The coils of a hoist motor are needle-wound directly on the stator's teeth. At each end of the core they need an insulating support that keeps wire off the iron, the rotor and the housing. The link voltage is 325 V.

Measured from the axis and the core's end face: twelve teeth, 6.5 mm wide, have shoes 10 mm wide with their undersides at radius 26.25. The slots' outer corners reach radius 37.2. Slot liners stand 2.5 mm proud of the end face, close against the teeth. Each coil fills radii 26.5 to 35.5, and its build grows from 2.6 mm at the inside to 5.0 mm at the outside.

A sensor ring of 48 mm diameter turns inside one end. The housing's bore is 85 mm round the core and at that end. At the other end it narrows behind the shoulder that stops the core: to 79.1 mm at the end face, and 78.6 mm at 8 mm from it. Inside the end turns there, a cast neck of the housing begins 4 mm from the end face, and is 49.2 mm across at 6 mm from it. Connecting leads cross about 11 mm from the end face.

Both ends take the same piece: 8,000 a year.

Twelve loose supports at each end would have to be placed and held one by one. I join them by a ring, so each end takes one moulding. PA6 with 30% glass stays stiff under the wire's pull, and the V0 grade resists fire at mains voltage.

A spoke as wide as the tooth carries each coil. It is 3 mm high, so the wire passes 0.5 mm above the liners, and its upper edges are rounded to 0.5 mm to spare the enamel.

Two flanges keep the turns in place. The end turns stand 3 + 2.6 = 5.6 mm high at the inside and 3 + 5.0 = 8.0 mm at the outside, so the inner flanges are 6 mm high and the ring 8 mm. The inner ones stay 0.75 mm outside the sensor ring. At the other end their tips stand only 24.8 - 24.6 = 0.2 mm outside the housing's neck. A casting can be out by more than that, and the neck would then push them onto the wire. The neck must be cast 1 mm smaller in diameter: that leaves 0.7 mm, and a wall of 4 mm round its 40 mm bore. The outer ring stands on the yoke, just past the slots. It is 4.1 mm from the housing at the sensor ring's end, but at the other end, where the housing narrows, only 39.3 - 38.3 = 1.0 mm at its top; it clears both.

Everything rises from a flat back, with 0.6° of draft on ring and flanges, so the mould needs no slides.

The part in build123d (millimetres):

```python
"""End insulator. A spoke on the end of each tooth carries its coil, between two flanges that keep the turns from rotor and housing."""

from math import copysign, radians, tan
from build123d import *

SLOTS = 12
TOOTH_W = 6.5
SHOE_W = 10
SLOT_R = 0.5
COIL_R = (26.5, 35.5)
LINER_T = 0.25
SPOKE_H, INNER_FLANGE, OUTER_FLANGE = 3, (1.5, 6), (37.3, 38.4, 8)  # end insulator: thickness and height; radii and height
SHOE_R = COIL_R[0] - LINER_T


def turned(profile, at=Plane.XY, mode=Mode.ADD):
    """Revolves (radius, height) corners about the normal of one plane or several. A pair of points is an arc through the first; a third number rounds that corner."""
    with BuildSketch() as half:
        with BuildLine():
            here = profile[0][:2]
            for step in [*profile[1:], profile[0]]:
                if isinstance(step[0], tuple):
                    ThreePointArc(here, *step[:2])
                    here = step[1]
                else:
                    Line(here, step[:2])
                    here = step[:2]
        make_face()
        for corner in profile:
            if len(corner) > 2:
                fillet(half.vertices().sort_by_distance(corner[1] if isinstance(corner[0], tuple) else corner[:2])[0], corner[2])
    solid = revolve(Plane.XZ * half.sketch, Axis.Z, mode=Mode.PRIVATE).solid()
    add([solid.moved(plane.location) for plane in (at if isinstance(at, list) else [at])], mode=mode)


def prism(outline, start, end, at=Plane.XY, mode=Mode.ADD):
    extrude(at.offset(start) * outline, end - start, dir=at.z_dir, mode=mode)


def drafted(outline, start, end, angle, at=Plane.XY, mode=Mode.ADD, edge=0):
    """Prisms that widen toward end by the angle, with their edge at start rounded."""
    foot, forms = Plane(at.offset(start).origin, z_dir=at.z_dir * copysign(1, end - start)), []
    for face in outline.faces():
        with BuildPart() as form:
            prism(face, start, end, at)
            if angle:
                draft(form.faces().filter_by(at, reverse=True), foot, -angle)
            if edge:
                fillet(form.edges().group_by(Axis(foot.origin, foot.z_dir))[0], edge)
        forms.append(form.part)
    add(forms, mode=mode)


def rounded(w, h, r, centre=(0, 0)):
    with BuildSketch() as outline:
        with Locations(centre):
            RectangleRounded(w, h, r)
    return outline.sketch


def figure(*corners):
    """A polygon; a third number rounds that corner."""
    with BuildSketch() as outline:
        with BuildLine():
            Polyline([c[:2] for c in corners], close=True)
        make_face()
        for c in corners:
            if len(c) > 2:
                fillet(outline.vertices().sort_by_distance(c[:2])[0], c[2])
    return outline.sketch


(t, height), (inner, outer, top) = INNER_FLANGE, OUTER_FLANGE
half, lean = TOOTH_W / 2, top * tan(radians(0.6))
with BuildPart() as spoke:
    prism(figure((-half, 0), (half, 0), (half, SPOKE_H, SLOT_R), (-half, SPOKE_H, SLOT_R)), SHOE_R - t / 2, (inner + outer) / 2, Plane.YZ)
    drafted(rounded(t - 2 * lean, SHOE_W - 2 * lean, SLOT_R, (SHOE_R - t / 2, 0)), height, 0, 0.6)
with BuildPart() as insulator:
    turned([(inner, 0), (outer, 0), (outer - lean, top), (inner + lean, top)])
    with PolarLocations(0, SLOTS):
        add(spoke.part)

result = insulator.part
```
